On a fishing reel's crank shaft, this part does two jobs: it is the inner race of a one-way roller clutch, and it passes the drag's clamping force from a nut to a disc spring. Heights are from the spring's upper edge at full drag.
- Roller clutch for a 12 mm race, from 0.95 to 16.95 mm; ball bearing with a 12 mm bore, from 17.15 to 21.15 mm. Both are fixed in the housing.
- Shaft: 10 mm up to 0.3 mm, then 8 mm with flats 6.5 mm apart, hardened.
- The spring, 10.2 mm in the bore, presses with its inner edge. The nut's face is at 20.95 mm.
- Thrust up to 1.4 kN; torque to the shaft up to 13.7 N m.
- It slides 0.35 mm inward and 1.2 mm outward from here, and further in as the linings wear.
- Greased, near salt water. 6,000 a year.

Rollers wedge on this surface, so it must be hard, round and smooth. I turn it from 420 stainless, harden it to 55 HRC and grind the outside to 11.985 mm, which also slides in the ball bearing. Many roller races are harder still, so wear needs a test.

The bore has three parts. At the inner end, 10.1 mm for 1.5 mm clears the shaft's 10 mm shoulder, with 1.2 mm left for travel and wear. Next come flats 6.6 mm apart, 8.2 mm long, that key it to the shaft; 13.7 N m presses on their edges with about 460 MPa, which hardened steel bears. The outer half is round, ground to 8.02 mm, and guides the sleeve on the shaft.

The key is broached from the inner end before hardening. The end face there is a ring barely 0.7 mm wide, just where the spring's inner edge bears. Both ends are bevelled, to enter the rollers and the bearing.

The model, in FreeCAD:

```python
"""Clutch sleeve. Z rises outward, toward the nut; the brief's heights start at SLEEVE_Z, which is Z = 36.25."""

import math

import FreeCAD as App
import Part
from FreeCAD import Vector

THIN = 0.76
THICK = 1.52
LINING, WEB = 0.5, 2
RATCHET_Z = 27.1
GEAR_Z = RATCHET_Z + THICK + LINING
STACK = [GEAR_Z + WEB + k * (LINING + THIN) for k in range(3)]  # undersides of the drag's three friction washers
DISC_Z, DISC_SPRING = STACK[2] + LINING + THIN, (28, 10.2, 1, 1.35)  # outside, bore, thickness, height at full drag; it is 2 free and gives 1.4 kN flat
FLATS = 6.5
WASHER_SEAT = 10
SLEEVE_D = 11.985
SLEEVE_KEY = (8.1, FLATS + 0.1)
SLEEVE_Z, KEY_END, SLEEVE_END = DISC_Z + DISC_SPRING[3], 46, 57.2
SLEEVE_OUT = [(SLEEVE_D / 2 - 0.2, SLEEVE_Z), (SLEEVE_D / 2, SLEEVE_Z + 0.2), (SLEEVE_D / 2, SLEEVE_END - 0.6), (SLEEVE_D / 2 - 0.35, SLEEVE_END)]
SLEEVE_IN = [(WASHER_SEAT / 2 + 0.05, SLEEVE_Z), (WASHER_SEAT / 2 + 0.05, SLEEVE_Z + 1.5), (FLATS / 2, SLEEVE_Z + 1.5), (FLATS / 2, KEY_END),
             (4.01, KEY_END), (4.01, SLEEVE_END)]


def turned(outside, inside):
    """A body of revolution from its outside and its bore, both as (radius, z) with z rising."""
    points = [Vector(r, 0, z) for r, z in outside + inside[::-1]]
    profile = Part.Face(Part.makePolygon(points + points[:1]))
    return profile.revolve(Vector(0, 0, 0), Vector(0, 0, 1), 360)


def double_d(d, flats):
    r, y = d / 2, flats / 2
    x = math.sqrt(r**2 - y**2)
    edges = [
        Part.Arc(Vector(x, -y, 0), Vector(r, 0, 0), Vector(x, y, 0)).toShape(),
        Part.LineSegment(Vector(x, y, 0), Vector(-x, y, 0)).toShape(),
        Part.Arc(Vector(-x, y, 0), Vector(-r, 0, 0), Vector(-x, -y, 0)).toShape(),
        Part.LineSegment(Vector(-x, -y, 0), Vector(x, -y, 0)).toShape(),
    ]
    return Part.Face(Part.Wire(edges))


key = double_d(*SLEEVE_KEY).extrude(Vector(0, 0, KEY_END + 0.5 - SLEEVE_Z))
key.translate(Vector(0, 0, SLEEVE_Z))
sleeve = turned(SLEEVE_OUT, SLEEVE_IN).cut(key)

result = sleeve
Part.show(result)
```
